- An inversion table's bed hangs between two legs on M10 bolts, one through each leg. This part carries the bolt inside the leg.
- Leg: 38.1 mm square steel tube, 1.2 mm wall, drilled to suit this part. It is welded and painted as a frame.
- A 30 mm washer lies flat on the leg's inner face and a lock nut on its outer face. Both must seat on the leg.
- The bed's load acts 24 mm inboard of the leg's inner face: up to 810 N, in any direction across the bolt as the bed swings.
- The bolt is tightened firmly, so that nothing clamped by it turns.
- Yearly need: 20,000.

Two things threaten the thin leg: the tight bolt can crush it, and the overhung load can wear its holes oval. A tube through both walls answers both. I saw it from 14.29 x 1.9 mm S235 tube, with a 10.5 mm bore for the bolt, and weld it to each wall.

It is 38.1 mm long, the leg's own width, and the welds are dressed flush so that washer and nut seat flat. Paint goes on with the frame.

The overhang puts about 1,350 N on the inner wall. Over the liner's diameter that is 1,350 / (1.2 x 14.3) = 79 MPa; on the bare bolt it would be 112 MPa, with nothing to resist the clamping. The section bears about 17 kN of bolt tension, so the tightening torque must be held to about 30 Nm.

CAD program (CadQuery, mm):

```python
"""Pivot liner."""

import cadquery as cq

SQUARE = 38.1
BIG_SLEEVE_D = 14.287
BIG_SLEEVE_WALL = 1.9


d = BIG_SLEEVE_D
wall = BIG_SLEEVE_WALL
length = SQUARE

result = (
    cq.Workplane("XY")
    .circle(d / 2)
    .circle(d / 2 - wall)
    .extrude(length / 2, both=True)
)
```
